Four small motors in each floor robot drive its wheels and side brushes, and each needs this first gear: 200,000 a year. From the motor's front face, a boss stands 1.7 mm proud and the knurled 2 mm shaft ends at 5.6 mm. The gear case's floor lies against that face, 1.8 mm thick, with a 6.3 mm hole round the boss. The mating wheel has 38 teeth of module 0.7, a pressure angle of 20 degrees and a profile shift of −0.3. Its axis is 16.8 mm away, and its teeth lie between 2.2 and 4.6 mm from the motor's face, with a few tenths of end float. The ratio is 3.8 to 1. Speed reaches 9,500 rpm, and torque 3 mN m in steady running and 9 mN m in short peaks. The gears run greased in a closed case inside a living room, so noise matters.

Ten teeth follow from the ratio. So few would be badly undercut, so the profile is shifted by +0.3, which thickens the root and matches the wheel's −0.3 at the standard centre distance.

Acetal runs quietly, wears little and moulds to size without further work. The peak puts 9 / 3.5 = 2.6 N on the teeth, about 6 MPa at the root over the wheel's 2.4 mm, so plastic is ample.

The gear is 3.5 long. Pressed on to 2 mm from the motor's face, it clears the boss by 0.3 and the case's floor, which its teeth overhang, by 0.2, and covers the wheel through its float. The 1.96 bore grips the knurled shaft, with 1.85 mm of material left under the tooth gaps to hold the press fit. The mould's gate is on the face away from the motor, where its scar touches nothing.

The model, in CadQuery:

```python
"""Pinion. z = 0 is its end toward the motor, 2 mm from the motor's front face."""

import math
import cadquery as cq

MODULE = 0.7
PINION = 10
SHIFT = 0.3
BACKLASH = 0.14
LAYER = 3.5


def polar(r, angle):
    return r * math.cos(math.radians(angle)), r * math.sin(math.radians(angle))


def teeth(count, shift):
    """Involute gear, 20 degrees, with a tooth on +x."""
    pitch, pressure = MODULE * count / 2, math.radians(20)
    base, tip, root = pitch * math.cos(pressure), pitch + MODULE * (0.95 + shift), pitch - MODULE * (1.25 - shift)
    involute = lambda a: math.tan(a) - a
    thick = MODULE * (math.pi / 2 + 2 * shift * math.tan(pressure)) - BACKLASH / 2
    half = lambda r: math.degrees(thick / 2 / pitch + involute(pressure) - involute(math.acos(min(base / r, 1))))
    foot = max(base, root)
    mid = (foot + tip) / 2
    flank = lambda k, r, side: polar(r, 360 * k / count + side * half(r))
    outline = cq.Workplane("XY").moveTo(*flank(-1, root, 1))
    for k in range(count):
        outline = (
            outline.lineTo(*flank(k, root, -1))
            .lineTo(*flank(k, foot, -1))
            .threePointArc(flank(k, mid, -1), flank(k, tip, -1))
            .lineTo(*flank(k, tip, 1))
            .threePointArc(flank(k, mid, 1), flank(k, foot, 1))
            .lineTo(*flank(k, root, 1))
        )
    return outline.close()


pinion = teeth(PINION, SHIFT).extrude(LAYER)
bore = cq.Workplane("XY").circle(1.96 / 2).extrude(LAYER)

result = pinion.cut(bore)
```
